The circuit board of an inductive sensor needs screening from its own coil, which works at 580 kHz just in front of it. The board is 21 mm wide and 1 mm thick, lies along the middle of a 25 mm metal bore and carries parts up to 1.7 mm high.

Measured from the board's front edge, coil wires are soldered at 2.2 mm and supply wires at 22.3 mm, and both places must stay reachable. A bare ground strip runs along one long edge. The screen must be soldered to it after fitting, with an ordinary iron, and must not act as a shorted turn round the coil's axis. It must not touch the bore. Everything is potted afterwards, so strength hardly matters. Annual quantity is 100,000.

Copper screens well and solders easily. At 580 kHz the field sinks about 66 / √580,000 = 0.087 mm into it, so 0.1 mm foil is just thick enough. It is blanked flat and formed round a mandrel.

The roll has an 11 mm inner radius. That clears the board's edges by 0.5 mm and leaves 1.4 mm to the metal bore. The wrap covers 340° and stops about 2.8 mm short of its own start; closed, it would be a shorted turn.

At one side the foil turns inwards into a tab that lies flat on the board's ground strip. The roll is 15 mm long, which leaves the wire pads in front and behind uncovered. The tab runs on 3 mm past each end as a 1.4 mm wide tag, so both joints are made in the open and not inside the roll.

CAD program (build123d, mm):

```python
"""Shield. Foil rolled round the board, left open so that it is no shorted turn; its tab runs on past each end, to be soldered in the open.
z runs backwards from the roll's front end, which sits 4.5 mm behind the board's front edge."""

from math import asin, atan2, cos, degrees, hypot, radians, sin
from build123d import *

BOARD_T = 1
SHIELD_L = 15
SHIELD_R = 11
SHIELD_T = 0.1
SHIELD_WRAP = 340
TAB_L, TAB_R, TAB_STRAIGHT, TAG_L, TAG_W = 1.8, 0.3, 0.3, 3, 1.4
TAB_LEAN = degrees(asin((BOARD_T / 2 + SHIELD_T + TAB_R) / hypot(SHIELD_R - TAB_R, TAB_STRAIGHT)) + atan2(TAB_STRAIGHT, SHIELD_R - TAB_R))
TAB_ROOT = (SHIELD_R - TAB_R) * cos(radians(TAB_LEAN)) + TAB_STRAIGHT * sin(radians(TAB_LEAN))

level = (BOARD_T + SHIELD_T) / 2
with BuildPart() as shield:
    with BuildSketch():
        with BuildLine():
            tab = Line((TAB_ROOT - TAB_L, level), (TAB_ROOT, level))
            bend = JernArc(tab @ 1, tab % 1, TAB_R + SHIELD_T / 2, 90 + TAB_LEAN)
            rise = PolarLine(bend @ 1, TAB_STRAIGHT, direction=bend % 1)
            wrap = JernArc(rise @ 1, rise % 1, SHIELD_R + SHIELD_T / 2, SHIELD_WRAP)
            PolarLine(wrap @ 1, TAB_STRAIGHT, direction=wrap % 1)
        trace(line_width=SHIELD_T)
    extrude(amount=SHIELD_L)
    with Locations((TAB_ROOT - TAB_L, BOARD_T / 2, -TAG_L)):
        Box(TAG_W, SHIELD_T, SHIELD_L + 2 * TAG_L, align=Align.MIN)

result = shield.part
```
